To level a drawer's front, the fitter needs to shift the front drawer screw up or down against the slide's rail. Datum: a 3 mm pivot pin in the rail's web, on its centre line.

- The web is 1.21 mm thick. Behind the pin is an oval hole, 6.2 mm along the rail and 10 mm across it, centred 6.8 mm away.
- A 4 mm countersunk wood screw passes through the oval into the drawer. It must move at least 1.5 mm each way.
- Turned with a 5.5 × 1 mm screwdriver from the cabinet side.
- A spring washer 7 mm across presses the part to the web and holds the setting while the drawer is empty; the tightened screw holds it afterwards.
- Nothing may stand proud of the web on the drawer's side.
- Room across the rail: 10 mm to one side of the centre line, 6.9 mm to the other.
- Dry rooms; 500,000 a year.

I make this a flat crank on the pin: turning it swings the screw. It is stamped from 0.76 mm DC01, which is soft enough to draw a collar, and barrel plated with zinc.

The collar stands 7 mm from the pivot. It is 5.4 mm across and 0.9 mm high, so it rides in the oval and stays within the 1.21 mm web. The oval's ends stop it at about 18.5°, and 7 × sin 18.5° gives 2.2 mm each way. Its 4.2 mm bore passes the screw, and the rounded rim above it seats the countersunk head, which then clamps the plate.

The screwdriver's slot, 6.4 by 1.1 mm, lies 5 mm to one side of the pivot, on the side with more room, and clears the washer's edge by about 1 mm. The eye round the collar has a radius of 3.9 mm. At full swing it reaches 6.1 mm from the centre line, inside the 6.9 mm limit.

The part in CadQuery (millimetres):

```python
"""Adjuster. A screwdriver turns it to lift the empty drawer; the front screw, countersunk, seats in its collar and then clamps it."""

import cadquery as cq

R = 1
RIVET_HOLE = 3.1
TRIM_ARM = 7
COLLAR_D, COLLAR_BORE, COLLAR_H, EYE_R = 5.4, 4.2, 0.9, 3.9
ADJUSTER_T = 0.76
HUB_R = 4.6
DRIVE_Y, DRIVE_L, DRIVE_W = 5, 6.4, 1.1  # slot for a 5.5 x 1 screwdriver

eye = cq.Workplane("XY").center(TRIM_ARM, 0).circle(EYE_R).extrude(ADJUSTER_T)
collar = cq.Workplane("XY").center(TRIM_ARM, 0).circle(COLLAR_D / 2).extrude(-COLLAR_H)

adjuster = (
    cq.Workplane("XY")
    .center(0, DRIVE_Y / 2)
    .slot2D(DRIVE_Y + 2 * HUB_R, 2 * HUB_R, 90)
    .extrude(ADJUSTER_T)
    .union(eye)
    .edges("|Z")
    .edges(cq.selectors.BoxSelector((R, -EYE_R, 0), (TRIM_ARM, EYE_R, ADJUSTER_T)))
    .fillet(R)
)

adjuster = (
    adjuster.faces(">Z")
    .workplane(origin=(0, 0, 0))
    .hole(RIVET_HOLE)
    .pushPoints([(0, DRIVE_Y)])
    .slot2D(DRIVE_L, DRIVE_W)
    .cutThruAll()
)

adjuster = (
    adjuster.union(collar)
    .faces(">Z")
    .workplane(origin=(TRIM_ARM, 0, 0))
    .hole(COLLAR_BORE)
    .edges(cq.selectors.NearestToPointSelector((TRIM_ARM, 0, ADJUSTER_T)))
    .fillet(ADJUSTER_T)
)

result = adjuster
```
